Requirements for the first gear in a window robot's track drive, fixed on a small motor's shaft. Distances are from the motor's face, along its shaft.

- Shaft: 2 mm, 13 mm long, with a flat 0.7 mm from its axis.
- Mating gear: acetal, 33 teeth of module 0.6 and 5 mm wide, slanted by 6.6° for a single right-hand start. Its axis passes at 16.2 mm, 12.5 mm from the shaft's axis.
- A ball bearing 3 × 7 × 3 mm sits from 26 to 29 mm. It must take the thrust in both directions, as the motor's own bearings can't. The hole in front of it is 5.8 mm.
- The part goes in with the motor, through a hole of 7.6 mm.
- 5,200 rpm; 10 mN m rated and 18 mN m at the limit, which gives 31 N of thrust.
- It must be adjustable along the shaft during assembly.
- Greased and enclosed. 200,000 a year.

Thread, bore and bearing journal have to run true to each other at 5,200 rpm, so I turn them in one chucking from free-cutting brass, which also runs well on acetal.

The pitch diameter follows from the mesh: 2 × 12.5 - 33 × 0.6 = 5.2 mm. That gives an outside of 6.4 mm, which passes the 7.6 mm hole, and a lead of 1.885 mm. Along the worm, the gear's teeth reach into the thread over 2 × √(10.5² - 9.3²) = 9.7 mm. The thread is 11.3 mm long, which leaves at least 0.6 mm beyond them at each end, and runs out into necks of 3.6 mm at both ends.

The part begins 3.2 mm from the motor's face, with a hub of 7.4 mm. An M2 set screw there bears on the shaft's flat, so the worm can be set along the shaft before it is tightened. The bore is reamed to 2 mm for 10.5 mm, so it covers all of the shaft that reaches in. The neck next to the hub leaves 0.8 mm of wall round it, the thinnest place.

At the far end a shoulder of 4 mm and a clip in a 1.9 mm groove hold the bearing's inner ring between them, for thrust both ways.

The model, in build123d:

```python
"""Worm. z = 0 is its hub's end, 3.2 mm from the motor's face, and z runs away from the motor.

MOTOR_FACE and BEARING_X are places, and AXLE_X is a distance, from the track's middle.
"""

from functools import cache
from math import pi, radians, tan
from build123d import *

DRAFT = 1
CLIP_T = 0.6
AXLE_X = 25
WORM_MODULE = 0.6
WORM_D = 5.2
WORM_L = 18.5
WORM_MID = 13
WORM_HUB, WORM_HUB_D, WORM_NECK, WORM_BORE_L, WORM_DRILL = 4.2, 7.4, (3.6, 3), 10.5, (1.85, 11.5)
WORM_BEARING = (3, 7, 3)
BEARING_X = -34.8
WORM_CLIP = (1.9, 4.5, 0.5)  # DIN 6799 1.9
SET_SCREW = (2, 3)
MOTOR_FACE = -8.8
MOTOR_SHAFT = 2


def discs(d, *places):
    with BuildSketch() as sketch:
        with Locations(*(places or [(0, 0)])):
            Circle(d / 2)
    return sketch.sketch


def outline(points, r=0, grow=0):
    with BuildSketch() as sketch:
        Polygon(*points, align=None)
        if grow:
            offset(amount=grow, kind=Kind.INTERSECTION)
        if r:
            fillet(sketch.vertices(), r)
    return sketch.sketch


def pad(sketch, z0, z1, draft=DRAFT, plane=Plane.XY, mode=Mode.ADD):
    """Extrudes a sketch from z0 to z1 on a plane; it narrows by the draft as it goes."""
    body = extrude(sketch, abs(z1 - z0), dir=(0, 0, 1), taper=draft, mode=Mode.PRIVATE)
    solids = [solid if z1 > z0 else solid.mirror(Plane.XY) for solid in body.solids()]
    add([plane.location * Pos(0, 0, z0) * solid for solid in solids], mode=mode)


def pocket(sketch, z0, z1, draft=DRAFT, plane=Plane.XY):
    pad(sketch, z0, z1, draft, plane, Mode.SUBTRACT)


def spin(profile, places=(Location(),), mode=Mode.ADD):
    """Revolves a profile of (radius, z) about the z axis of each place."""
    body = revolve(Plane.XZ * outline(profile), Axis.Z, mode=Mode.PRIVATE)
    add([(place if isinstance(place, Location) else Pos(*place)) * body for place in places], mode=mode)


BEARING_BACK = BEARING_X - WORM_BEARING[2]
WORM_LEAD = pi * WORM_MODULE
WORM_TIP, WORM_ROOT, WORM_GAP = WORM_D / 2 + WORM_MODULE, WORM_D / 2 - 1.25 * WORM_MODULE, 0.4  # radii, and the groove's floor
WORM_Z = MOTOR_FACE + AXLE_X - WORM_MID  # from the motor's face
WORM_JOURNAL = (MOTOR_FACE - WORM_Z - BEARING_X, MOTOR_FACE - WORM_Z - BEARING_BACK)
WORM_SHOULDER, WORM_END = 4, WORM_JOURNAL[1] + 1.5
ACROSS = Plane((0, 0, WORM_HUB / 2), (1, 0, 0), (0, 1, 0))  # the set screw's axis


@cache
def make_worm():
    (neck_d, neck_l), (drill_d, drill_l), bore, hub = WORM_NECK, WORM_DRILL, MOTOR_SHAFT / 2, WORM_HUB_D / 2
    (j0, j1), journal, clip, over = WORM_JOURNAL, WORM_BEARING[0] / 2, WORM_CLIP[0] / 2, WORM_TIP + 0.1
    mouth = WORM_GAP / 2 + (over - WORM_ROOT) * tan(radians(20))
    section = Plane.XZ * outline([(WORM_ROOT, -WORM_GAP / 2), (over, -mouth), (over, mouth), (WORM_ROOT, WORM_GAP / 2)])
    groove = sweep(section, Helix(WORM_LEAD, WORM_LEAD, WORM_D / 2), is_frenet=True)
    with BuildPart() as worm:
        spin([(bore + 0.2, 0), (hub, 0), (hub, WORM_HUB), (neck_d / 2, WORM_HUB), (neck_d / 2, WORM_HUB + neck_l), (WORM_TIP, WORM_HUB + neck_l), (WORM_TIP, WORM_L), (neck_d / 2, WORM_L),
              (neck_d / 2, WORM_L + neck_l), (WORM_SHOULDER / 2, WORM_L + neck_l), (WORM_SHOULDER / 2, j0), (journal, j0), (journal, j1), (clip, j1), (clip, j1 + CLIP_T), (journal, j1 + CLIP_T),
              (journal, WORM_END - 0.3), (journal - 0.3, WORM_END), (0, WORM_END),
              (0, drill_l + drill_d / 2 / tan(radians(59))), (drill_d / 2, drill_l), (drill_d / 2, WORM_BORE_L), (bore, WORM_BORE_L), (bore, 0.2)])
        pocket(discs(SET_SCREW[0] - 0.01), 0, hub, 0, ACROSS)
        for k in range(-4, 3):
            add(Pos(0, 0, WORM_MID + (k + 0.5) * WORM_LEAD) * groove, mode=Mode.SUBTRACT)
    return worm.part


result = make_worm()
```
